A wire feeder grips welding wire between a driven roll and a free one. This arm holds the free roll down. View it from the side, with the pivot as datum, "out" meaning toward the rear.

- Pivot: fixed 8 mm pin, 12.2 mm long, with an M5 screw and a 15 mm washer on its outer end. A second arm, of opposite hand, pivots 17 mm away on the inner side.
- Free roll: a 10 x 30 x 9 ball bearing, 19.5 out and 22.4 below. Its middle plane lies 5.9 mm beyond the pin's inner end. An M5 screw and washer secure it.
- Spring: 11 mm across, pressing with 13 to 107 N, 38.6 out and 6.2 above, round a fixed M6 stud that leans 10° inward at the top.

The wire needs twice the spring's force. For threading, a finger lifts the arm by 5°, the stud staying in place. There the arm's top meets a fixed 6 mm stop pin, 15 out and 11.9 above. Dry, dusty, one on each of 150 machines a year.

The lever comes out of the positions given: the spring acts 39 mm from the pivot and the roll 19.5 mm, so the wire sees double, 26 to 214 N.

Those forces are small, so aluminium 6061 will do. I mill the arm from a block in one piece with the roll's axle; a pressed-in axle would be another part to line up.

The plate is 12 mm thick, 0.2 mm less than the pin's length, 0.1 mm at each face, so that the pin's washer doesn't pinch it; I hold it to +0/-0.1 mm. The eye round the pivot is 15 mm wide, which leaves 2 mm to the other arm. Its flat top, 7.5 mm above the pivot, meets the stop pin at 5°. The axle starts from a 14 mm boss, 1.5 mm high, that touches only the bearing's inner ring. It is 0.2 mm shorter than the bearing, so the washer clamps the ring and the roll can't creep.

At the tail a 16 mm wide seat lies square to the leaning stud. Its hole is 7.5 mm for the 6 mm stud; a close hole would jam as the arm tilts through its 5°. A jig sets the drilling angle.

CAD program (FreeCAD, mm):

```python
"""Rear pressure arm. z is up and "out" is -x; the pivot pin's inner end lies at (-136.5, -16.9, 238), and the pin runs from there along -y."""

import math
import FreeCAD as App
import Part
from FreeCAD import Vector

RISE = 200
Y = Vector(0, 1, 0)
SLIP = 0.04  # what a pilot is under its bore
NIP = 0.2  # what a seat is shorter than the ring that is clamped on it


def outline(level, corners):
    """A face across y through corners (x, z, radius)."""
    points = [Vector(x, level, z) for x, z, r in corners]
    turns = []
    for k, (p, c) in enumerate(zip(points, corners)):
        r = c[2]
        if not r:
            turns.append((p,))
            continue
        a = (points[k - 1] - p).normalize()
        b = (points[(k + 1) % len(points)] - p).normalize()
        half = a.getAngle(b) / 2
        reach = r / math.tan(half)
        middle = p + (a + b).normalize() * (r / math.sin(half) - r)
        turns.append((p + a * reach, middle, p + b * reach))
    edges = []
    for turn, following in zip(turns, turns[1:] + turns[:1]):
        if len(turn) > 1:
            edges.append(Part.Arc(*turn).toShape())
        edges.append(Part.LineSegment(turn[-1], following[0]).toShape())
    return Part.Face(Part.Wire(edges))


# Gears: module, teeth
SPUR_SMALL = (1, 20)
WASHER = 2
FEED_X = -128
FEED_Y = -11
ROLL_D = 30
ROLL_GEAR = (1, 36)
WIRE_D, WIRE_PROUD = 1.2, 0.1
FEED_LEVEL = RISE + WIRE_D / 2 - WIRE_PROUD - ROLL_D / 2
ROLL_OUT = SPUR_SMALL[0] * (SPUR_SMALL[1] + ROLL_GEAR[1]) / 2
KNOB_LOW = 256
KNOB_OUT = 45
KNOB_LEAN = 10
ARMS_SIDE = FEED_Y - 18
ARMS_THICK = 12
KNOB_RECESS = 10
SPRING_FITTED_LENGTH = 22
BEARING_BORE, BEARING_WIDTH = 10, 9  # BEARING 6200
PIVOT_OUT = 8.5
PIVOT_UP = 238
PIVOT_D = 8
PIVOT_EYE = 15
STUD_HOLE = 7.5
ARMS_BACK, PRESSURE_LEVEL = ARMS_SIDE + ARMS_THICK, FEED_LEVEL + ROLL_D + WIRE_PROUD

# Axle screw
SCREW_D, SCREW_PITCH, SCREW_LENGTH = 5, 0.8, 12
SCREW_THREAD = SCREW_LENGTH - (WASHER + NIP) + 2 * SCREW_PITCH


def make_rear_pressure_arm():
    pivot = Vector(FEED_X - PIVOT_OUT, ARMS_BACK, PIVOT_UP)
    axle = Vector(FEED_X - ROLL_OUT, FEED_Y - BEARING_WIDTH / 2, PRESSURE_LEVEL)
    knob = App.Placement(Vector(FEED_X - KNOB_OUT, ARMS_SIDE + ARMS_THICK / 2, KNOB_LOW), App.Rotation(Y, KNOB_LEAN))
    seat = knob * App.Placement(Vector(0, 0, KNOB_RECESS - SPRING_FITTED_LENGTH), App.Rotation())
    eye = PIVOT_EYE / 2

    tail = []
    for x, z, r in ((8, 0, 0), (-8, 0, 2), (-8, -7, 2), (8, -7, 4)):
        p = seat.multVec(Vector(x, 0, z))
        tail.append((p.x, p.z, r))
    corners = [
        (pivot.x + eye, pivot.z + eye, 7),
        (axle.x - 4, pivot.z + eye, 4),
        *tail,
        (axle.x - 9, axle.z - 8, 7),
        (axle.x + 6, axle.z - 8, 7),
        (pivot.x + eye, pivot.z - 4, 7),
    ]
    arm = outline(ARMS_SIDE, corners).extrude(Y * ARMS_THICK)

    seat_length = BEARING_WIDTH - NIP
    boss = Part.makeCylinder(7, axle.y - ARMS_BACK, Vector(axle.x, ARMS_BACK, axle.z), Y)
    journal = Part.makeCylinder((BEARING_BORE - SLIP) / 2, seat_length, axle, Y)
    arm = arm.fuse([boss, journal]).removeSplitter()

    pivot_hole = Part.makeCylinder(PIVOT_D / 2, ARMS_THICK + 2, pivot + Y, -Y)
    stud_hole = Part.makeCylinder(STUD_HOLE / 2, 7 + 2, Vector(0, 0, -8))
    stud_hole.Placement = seat * stud_hole.Placement
    end = axle + Y * seat_length
    thread = Part.makeCylinder(SCREW_D / 2, SCREW_THREAD, end, -Y)
    drill = Part.makeCylinder((SCREW_D - SCREW_PITCH) / 2, SCREW_THREAD + 2 * SCREW_PITCH, end, -Y)
    for tool in (pivot_hole, stud_hole, thread, drill):
        arm = arm.cut(tool)
    return arm.removeSplitter()


result = make_rear_pressure_arm()
Part.show(result)
```
